- The first segment of a prosthetic finger: encloses the motor and carries the second joint.
- Datum: the knuckle axis; x along the finger, z toward the palm.
- Motor: 10 mm across, axis at z = -14.5, terminals end at x = 38.1. Leads and a tendon run on its palm side.
- Metal frame: face at x = 4.5; M2 threads at y = ±4.8, z = -5.2; a half spigot of 5.85 mm radius round the motor axis, with a claw 8 mm wide and 0.75 high on its back at x = 8 to 9.2.
- Second joint: a 3.03 mm pin at (42, -13), in a fork 12.4 mm wide inside.
- From that joint: 1.5 mm roller pins at (-6.6, 5.5) and (-0.3, 3), a 1 mm spring pin at (3.6, -2.9). Rollers are 3.6 mm long.
- Load: 50 N on the back of the second joint.
- Neighbouring fingers at 18 to 21.5 mm pitch.
- 750 a year.

The motor fills the segment, so this is a thin tube shaped round it. I mould it in PA6 over a core that slides out at the knuckle end. The walls are about 1.3 mm along the middle and thin to about 0.7 mm at the sides by the motor's tail. At its tail the motor has 0.3 mm at the sides and 0.6 at the back.

A 50 N push on the second joint tries to peel the tube's back off the frame: 50 × 37.5 mm over about 17 mm is 110 N. Two screws near the palm edge can't resist that well, so a slot across the back hooks over the claw. The screws clamp a flange 2.8 mm thick.

The far end is a 12 mm tongue for the 12.4 mm fork, with a 4 mm slot for rollers, tendon and spring. The joint pin's seat is reamed to 2.97 mm, so the pin stays tight when the nylon swells. A small hump holds the first roller's pin on both sides of the slot, which is open to the palm over the roller. At the mouth, a ramp leads the tendon under the motor.

The model, in FreeCAD:

```python
"""Digit housing."""

import FreeCAD as App
import Part
from FreeCAD import Vector
import math

LONG = 42
MOTOR_Z = -14.5
JOINT_Z = -13
BRACKET_FRONT = 4.5
PLATE_TOP = -2.4
FLANGE_SCREW = (4.8, -5.2)
SPIGOT_R = 5.85
CLAW_X = (8, 9.2)
CLAW_W = 8
CLAW_PLAY = 0.03
DRAFT, SLOT_R = 0.6, 0.4
TONGUE_W, JOINT_R, GROOVE_W, BORE_END, GROOVE_START, SCREW_SEAT = 12, 5.5, 4, -3.4, -9.5, 7.3
NEAR_ROLLER = (-6.6, 5.5)
MIDDLE_ROLLER = (-0.3, 3)
NEAR_HOOK = (3.6, -2.9)
RAMP = [(BRACKET_FRONT - 1, -3.6), (12.6, -8.05, 10), (22, -8.75)]  # the tendon slides on its blend
AXLE_D = 1.5
HOOK_PIN_D = 1
DRILL_STEP = 0.05
JOINT_SEAT_D = 2.97
X = Vector(1, 0, 0)
Y = Vector(0, 1, 0)
SIDES = (-1, 1)


def hole(at, along, d, depth):
    """A hole by its mouth, with the drill's point at its end."""
    at, r = Vector(*at), d / 2
    return Part.makeCylinder(r, depth, at, along).fuse(Part.makeCone(r, 0, 0.6 * r, at + along * depth, along))


def across(place, d, width=18):
    """A hole right through, along y, at place (x, z)."""
    return hole((place[0], width / 2, place[1]), Y * -1, d, width)


def housing_holes(length):
    pins = [(NEAR_ROLLER, AXLE_D - DRILL_STEP), (MIDDLE_ROLLER, AXLE_D + DRILL_STEP), (NEAR_HOOK, HOOK_PIN_D + DRILL_STEP)]  # the clevis's ears keep the last two in
    return [across((length, JOINT_Z), JOINT_SEAT_D),
            *[hole((length + x, s * 6.5, JOINT_Z + z), Y * -s, d, 5.5) for (x, z), d in pins for s in SIDES],
            *[hole((BRACKET_FRONT, s * FLANGE_SCREW[0], FLANGE_SCREW[1]), X, 2.2, 3.5) for s in SIDES]]


def outline(points, r=0.0):
    """A closed polygon; a point's fourth number, or else r, rounds its corner."""
    corners = [Vector(*p[:3]) for p in points]
    rounds, edges = [], []
    for k, (point, p) in enumerate(zip(points, corners)):
        radius = point[3] if len(point) > 3 else r
        u = (corners[k - 1] - p).normalize()
        v = (corners[(k + 1) % len(corners)] - p).normalize()
        half = u.getAngle(v) / 2
        reach = radius / math.tan(half)
        middle = p + (u + v).normalize() * (radius / math.sin(half) - radius)
        rounds.append((radius, p + u * reach, middle, p + v * reach))
    for (radius, start, middle, end), following in zip(rounds, rounds[1:] + rounds[:1]):
        if radius:
            edges.append(Part.Arc(start, middle, end).toShape())
        edges.append(Part.LineSegment(end, following[1]).toShape())
    return Part.Wire(edges)


def rectangle(x0, x1, width, z, r):
    """A rounded rectangle at height z, centred on y."""
    return outline([(x0, -width / 2, z), (x1, -width / 2, z), (x1, width / 2, z), (x0, width / 2, z)], r)


def tapered(*rows):
    """A ruled solid along x through rectangles (x, y0, y1, z0, z1)."""
    return Part.makeLoft([outline([(x, y0, z0), (x, y1, z0), (x, y1, z1), (x, y0, z1)]) for x, y0, y1, z0, z1 in rows], True, True)


def waisted(x, width, mid, reach=12):
    """A slot along z that opens both ways from the parting at mid, by the draft."""
    spread = reach * math.tan(math.radians(DRAFT))
    rings = [rectangle(x[0] - g, x[1] + g, width + 2 * g, z, SLOT_R) for z, g in ((mid - reach, spread), (mid, 0), (mid + reach, spread))]
    return Part.makeLoft(rings, True, True)


def above(shape, z):
    """The part of the shape above height z."""
    return shape.common(Part.makeBox(80, 60, 60, Vector(-10, -30, z)))


def spline(points, start, end):
    """A cubic spline through the points at parameters 0, 1, 2..., with start and end as its end derivatives."""
    last = len(points) - 1
    steps = [(points[0] + start / 3, 0)]
    for k in range(1, last):
        a = 3 if k == 1 else 2
        b = 7 if k in (1, last - 1) else 8
        c = 3 if k == last - 1 else 2
        q, g = steps[-1]
        steps.append(((points[k] * 12 - q * a) / (b - a * g), c / (b - a * g)))
    poles = [points[-1], points[-1] - end / 3]
    for q, g in reversed(steps):
        poles.append(q - poles[-1] * g)
    poles.append(points[0])
    curve = Part.BSplineCurve()
    curve.buildFromPolesMultsKnots(poles[::-1], [4] + [1] * (last - 1) + [4], [float(k) for k in range(last + 1)], False, 3)
    return curve.toShape()


def section(x, y0, y1, z0, z1, n, mid, slope):
    """The outline across X at x: y0 to y1 wide at height mid, z0 to z1 high. n (above, below): 2 an ellipse, 6 nearly square. Both halves lean in from mid by slope, the draft."""
    y, half, edges = (y0 + y1) / 2, (y1 - y0) / 2, []
    for high, power in zip((z1 - mid, z0 - mid), n):
        lean = min(slope * abs(high), 0.6 * half)
        turns = [k * math.pi / 400 for k in range(401)]
        rise = [abs(math.sin(t)) ** (2 / power) if 0 < k < 400 else 0 for k, t in enumerate(turns)]
        fine = [(y + (half - lean * r) * math.copysign(abs(math.cos(t)) ** (2 / power), math.cos(t)), mid + high * r) for t, r in zip(turns, rise)]
        run = [0]
        for a, b in zip(fine, fine[1:]):
            run.append(run[-1] + math.dist(a, b))
        points = [fine[0]]
        for k in range(1, 12):
            s = run[-1] * k / 12
            i = sum(d <= s for d in run) - 1
            points.append([a + (b - a) * (s - run[i]) / (run[i + 1] - run[i]) for a, b in zip(fine[i], fine[i + 1])])
        points.append(fine[-1])
        ways = [Vector(0, -lean, way * high).normalize() * (run[-1] / 12) for way in (1, -1)]
        edges.append(spline([Vector(x, *p) for p in points], *ways))
    return Part.Wire(edges)


def rounded(row, depth):
    """Rows that close an end over depth, as a barrel about y."""
    x, y0, y1, z0, z1, n, mid = row
    return [(x + depth * (1 - math.sqrt(1 - f * f)), y0, y1, mid + (z0 - mid) * f, mid + (z1 - mid) * f, n, mid)
            for f in (0.12, 0.2, 0.3, 0.4, 0.5, 0.6, 0.7, 0.8, 0.87, 0.93, 0.97, 0.99, 1)]


def even(rows, count):
    """Rows at even steps, on curves that pass through the given ones and never overshoot them."""
    flat = [(*r[:5], *r[5], r[6]) for r in rows]
    steps = [math.hypot(b[0] - a[0], max(abs(v - u) for u, v in zip(a[1:5], b[1:5]))) for a, b in zip(flat, flat[1:])]
    rates = [[(v - u) / h for u, v in zip(a, b)] for a, b, h in zip(flat, flat[1:], steps)]
    slopes = [rates[0], *([2 * p * q / (p + q) if p * q > 0 else 0 for p, q in zip(a, b)] for a, b in zip(rates, rates[1:])), rates[-1]]
    out = []
    for i in range(count):
        s, k = i * sum(steps) / (count - 1), 0
        while k < len(steps) - 1 and s > steps[k]:
            s, k = s - steps[k], k + 1
        t, h = s / steps[k], steps[k]
        r = [(1 + 2 * t) * (1 - t) ** 2 * a + t * (1 - t) ** 2 * h * p + t * t * (3 - 2 * t) * b + t * t * (t - 1) * h * q for a, b, p, q in zip(flat[k], flat[k + 1], slopes[k], slopes[k + 1])]
        out.append((*r[:5], (r[5], r[6]), r[7]))
    return out


def body(rows, end=0.0, draft=1.0, count=20):
    """A smooth solid along X through rows. end: the depth over which that end is rounded."""
    if end:
        rows = rows[:-1] + rounded(rows[-1], -end)[::-1]
    return Part.makeLoft([section(*r, math.tan(math.radians(draft))) for r in even(rows, count)], True, False, False, 8)


def housing_core(length):
    """The room for the motor, with leads and tendon on its palm side, and the tendon's ramp at the mouth. It fits the spigot, and clears the motor's tail by 0.6 at the back and 0.3 at the sides."""
    rows = [(BRACKET_FRONT - 1, -6, 6, -20.47, -8.1, (5, 2), MOTOR_Z), (CLAW_X[1], -5.9, 5.9, -20.4, -8.2, (3.8, 2), MOTOR_Z), (16, -5.54, 5.54, -20.33, -8.3, (3.1, 2), MOTOR_Z),
            (length + BORE_END, -5.29, 5.29, -20.09, -8.55, (2.8, 2), MOTOR_Z)]
    (mouth, _), (end, _) = RAMP[0], RAMP[-1]
    profile = outline([(x, -4, z, *r) for x, z, *r in [(mouth, -10), *RAMP, (end, -10)]])
    ramp = Part.Face(profile).extrude(Y * 8)
    ramp = ramp.common(tapered(*[(x, -w, w, -11, 0) for x, w in ((mouth, 3.2), (SCREW_SEAT - 0.5, 1.9), (end + 1, 1.2))]))
    return body(rows, draft=0, count=12).fuse(ramp)


def housing_groove(length):
    """The slot for tendon and spring through the tongue, and the window over the roller."""
    window = above(waisted((length + GROOVE_START, length), GROOVE_W, JOINT_Z), JOINT_Z + 1)
    return waisted((length + BORE_END - 0.3, length + 10), GROOVE_W, JOINT_Z).fuse(window).removeSplitter()


def claw_slot():
    return waisted((CLAW_X[0] - CLAW_PLAY, CLAW_X[1] + 0.25), CLAW_W + 1, MOTOR_Z - SPIGOT_R, 3)


def housing_form(length):
    half = TONGUE_W / 2
    rows = [(BRACKET_FRONT, -7.7, 7.7, -22.1, PLATE_TOP, (6, 2.5), JOINT_Z), (8, -7.5, 7.5, -22.05, -3.2, (5, 2.5), JOINT_Z), (13, -7, 7, -21.7, -6.6, (3.2, 2.4), JOINT_Z),
            (length - 16, -6.7, 6.7, -21.5, -7.1, (3, 2.5), JOINT_Z), (length - 8, -half - 0.1, half + 0.1, -21.3, -7.3, (3, 2.8), JOINT_Z), (length - 2, -half, half, -21.1, -7.9, (3.2, 3), JOINT_Z),
            (length + JOINT_R, -half, half, -20.6, -8, (3.5, 3.2), JOINT_Z)]
    form = body(rows, end=JOINT_R, count=30)
    x = length + NEAR_ROLLER[0] - 0.2
    hump = [rectangle(x - long / 2, x + long / 2, wide, JOINT_Z + NEAR_ROLLER[1] + rise, 1.1)
            for rise, long, wide in ((-3.5, 8, 10), (0.6, 5, 9), (2.2, 2.6, 7.8))]  # the roller's hump
    form = form.fuse(Part.makeLoft(hump, True, True)).removeSplitter()
    for s in SIDES:  # notches for the screw heads
        notch = above(waisted((SCREW_SEAT, 20), 8, FLANGE_SCREW[1] - 2), FLANGE_SCREW[1] - 1.98)
        form = form.cut(notch.translated(Vector(0, s * (FLANGE_SCREW[0] + 2), 0)))
    return form


length = LONG

housing = housing_form(length)
for room in (housing_core(length), housing_groove(length), claw_slot(), *housing_holes(length)):
    housing = housing.cut(room)

result = housing
Part.show(result)
```
